- Encloses the motor that sticks out of a robot's elbow, with its plugs and leads.
- Datum: joint face on the housing, on the motor's axis.
- Housing: six M5 on Ø206, in a round recess Ø226; opening Ø182. A 1 mm gasket lies between.
- Inside, measured from the cover's own face: motor body to radius 71 and 138 long, encoder Ø70 to 168. Leads bulge to radius 87 at 70, still reach 85 at 100, and loop round to 231.
- Outside: no more than 260 long.
- Knocks from workpieces; coolant jets, IP67.
- Removed for service with hand tools.
- Yearly need 300; no tooling above €10,000.

This is a deep can that must take knocks and press evenly on a gasket. A356 cast in sand does it with a simple pattern; a drawn or pressure-cast can would need a costly die.

It is 236 long with a 4 mm wall, so the inside ends at 232, just past the loop of the leads. The outside tapers from Ø194 to Ø170, nearly 3 degrees, which lets the pattern leave the sand. The hollow tapers with it and is still about 89 in radius at 70, where the leads reach 87, and 88 at 100, where they reach 85. A 22 mm radius at the closed end sheds knocks.

The flange is Ø222 and 8 thick, twice the wall, so that it stays flat between the six screws. At Ø206 their heads clear the can by about 2 mm and can be reached from outside with a straight key. The flange is faced on the lathe and drilled in a jig.

The part in build123d (millimetres):

```python
"""Elbow cover. Its own face is z = 0, the gasket's 1 mm off the housing's joint face; the can rises along +z, away from the housing."""

import math
from typing import NamedTuple
from build123d import *

GASKET = 1
PITCHES = {3: 0.5, 4: 0.7, 5: 0.8, 6: 1, 8: 1.25, 10: 1.5, 12: 1.75, 16: 2}
CLEARANCE = {3: 3.4, 4: 4.5, 5: 5.5, 6: 6.6, 8: 9, 10: 11, 12: 13.5, 16: 17.5}
COUNTERBORE = {3: 6.5, 4: 8, 5: 9.5, 6: 11, 8: 14, 10: 18, 12: 20, 16: 26}


def facing(way, x=0, y=0, z=0):
    """A plane through the point whose normal is "+X" to "-Z". Those across y have the link's x as their own, those across x its y."""
    normal = {"X": Vector(1, 0, 0), "Y": Vector(0, 1, 0), "Z": Vector(0, 0, 1)}[way[1]] * (1 if way[0] == "+" else -1)
    return Plane((x, y, z), (0, 1, 0) if way[1] == "X" else (1, 0, 0), normal)


def polar(r, angle, x=0, y=0):
    return x + r * math.cos(math.radians(angle)), y + r * math.sin(math.radians(angle))


def circle(d, count, start=0, spread=(0,)):
    """Points on a pitch circle; with spread, a group of them at each place."""
    return [polar(d / 2, start + 360 * k / count + more) for k in range(count) for more in spread]


class Bolts(NamedTuple):
    """A pattern of screws. The joint face looks toward the heads, which bear grip above it."""

    face: Plane
    at: list
    d: int
    length: float
    grip: float
    sunk: float = 0  # depth of the counterbore
    through: float = 0  # thickness of a wall that is tapped right through
    fine: float = 0  # pitch, if not the coarse one
    passage: float = 0  # depth to which the core hole runs on, for a grease port

    @property
    def pitch(self):
        return self.fine or PITCHES[self.d]

    @property
    def thread(self):
        return self.through or math.ceil(self.length - self.grip + 1.5 * self.pitch)

    @property
    def drilled(self):
        return self.through or self.passage or self.thread + 2 * self.pitch

    def on(self, place):
        """The same pattern in the frame of the piece that carries this one at place."""
        return self._replace(face=Plane((place.location if isinstance(place, Plane) else place) * self.face.location))

    def places(self, height=0):
        return [self.face.location * Pos(x, y, height) for x, y in self.at]

    def threads(self):
        return [{"male": False, "d": self.d, "pitch": self.pitch, "from": a.position, "to": b.position} for a, b in zip(self.places(), self.places(-self.thread))]


def turned(profile, at=Plane.XY):
    """Points (radius, height) revolved about the plane's normal."""
    with BuildPart() as part:
        with BuildSketch(Plane(at.origin, at.x_dir, -at.y_dir)):
            Polygon(*profile, align=None)
        revolve(axis=Axis(at.origin, at.z_dir))
    return part.part


def cut(*tools):
    add(list(tools), mode=Mode.SUBTRACT)


def drill(*patterns):
    """Clearance holes and counterbores."""
    holes = []
    for b in patterns:
        r, top = CLEARANCE[b.d] / 2, b.grip + b.sunk + 0.5
        head = [(r, b.grip), (COUNTERBORE[b.d] / 2, b.grip), (COUNTERBORE[b.d] / 2, top)] if b.sunk else [(r, top)]
        hole = turned([(0, -0.5), (r, -0.5), *head, (0, top)])
        holes += [place * hole for place in b.places()]
    cut(*holes)


ELBOW_FAR = 58
ELBOW_COVER_BOLTS = Bolts(facing("+Y", y=ELBOW_FAR - 2), circle(206, 6), 5, 20, 8 + GASKET)
CAN_R, CAN_END_R, CAN_LENGTH, CAN_WALL, CAN_EDGE, CAN_FLANGE = 97, 85, 236, 4, 22, (222, 8)


def can_form(wall=0, stock=0):
    """The cover of motor 3 as a solid that stands on its flange; with wall, its hollow."""
    with BuildPart() as form:
        with BuildSketch(Plane.XZ) as half:
            Polygon((0, -stock), (CAN_R - wall, -stock), (CAN_END_R - wall, CAN_LENGTH - wall), (0, CAN_LENGTH - wall), align=None)
            fillet(half.vertices().group_by(Axis.Y)[-1].sort_by(Axis.X)[-1], CAN_EDGE - wall)
        revolve(axis=Axis.Z)
        if not wall:
            add(turned([(0, -stock), (CAN_FLANGE[0] / 2 + stock / 10, -stock), (CAN_FLANGE[0] / 2 - 0.4, CAN_FLANGE[1]), (0, CAN_FLANGE[1])]))
    return form.part


CAN_ON_ELBOW = ELBOW_COVER_BOLTS.face.offset(GASKET).location

with BuildPart() as cover:
    add(can_form())
    cut(can_form(CAN_WALL))
    drill(ELBOW_COVER_BOLTS.on(CAN_ON_ELBOW.inverse()))

result = cover.part
```
